The welded housing of a 3 to 6 t excavator's grapple hangs from a rotator by one plate.

Requirements, measured from the rotator's axis and the seat under its flange:
1. The flange is 256 across, with a spigot of 129.9 that reaches 19 below the seat, and six tapped M16 holes on a 173 circle, the first along the housing's length.
2. The housing's two side walls stand 284 apart inside and are welded to the plate. Sloping end walls close on its two other edges.
3. A 17.5 kN push on a tooth, with a lever of 831 about the seat's centre, puts 14.5 kN m into the joint and 56 kN on the worst bolt. The hanging load is 3,500 kg.
4. Mud and rain; 200 a year.

The plate has to stay flat under bolt pull and weld well to the walls, so I choose S355, cut by laser. It is 20 thick, which takes the whole 19 mm spigot inside the pilot and gives the bolts a stiff seat.

It measures 276 x 284. The 284 fills the space between the walls, and 276 leaves 10 mm beyond the flange at each end, where the end walls can be welded clear of it.

The 130 pilot and the six 17.5 holes are machined once the housing is welded, because weld shrinkage would pull cut holes off their circle. A 1 mm chamfer on the pilot's upper edge leads the spigot in.

The model, in build123d:

```python
"""Top plate. Its underside lies on z = 0, so the rotator's seat is at z = 20; x runs along the housing."""

from build123d import *

EDGE = 1                             # lead-in chamfers
HOUSING_Y = 142                      # half the width inside
TOP_L = 276
TOP_T = 20
PILOT_D, FLANGE_PCD, FLANGE_HOLE, FLANGE_BOLTS = 130, 173, 17.5, 6
ON_FLOOR = (Align.CENTER, Align.CENTER, Align.MIN)


def half_section(points):
    """The (radius, z) outline of a turned piece."""
    with BuildSketch(Plane.XZ) as sketch:
        with BuildLine():
            Polyline(*points, close=True)
        make_face()
    return sketch.sketch


def inside(d, z0, z1, c0=EDGE, c1=EDGE):
    """A bore from z0 up to z1, with its chamfers."""
    r = d / 2
    return ([(r + c0, z0)] if c0 else []) + [(r, z0 + c0), (r, z1 - c1)] + ([(r + c1, z1)] if c1 else [])


def turned(outer, inner=None):
    """The section between an outer and an inner profile, both listed upward."""
    return half_section(outer + (inner or [(0, outer[0][1]), (0, outer[-1][1])])[::-1])


with BuildPart() as plate:
    Box(TOP_L, 2 * HOUSING_Y, TOP_T, align=ON_FLOOR)
    revolve(turned(inside(PILOT_D, 0, TOP_T, 0, EDGE)), Axis.Z, mode=Mode.SUBTRACT)
    with PolarLocations(FLANGE_PCD / 2, FLANGE_BOLTS):
        Hole(FLANGE_HOLE / 2)

result = plate.part
```
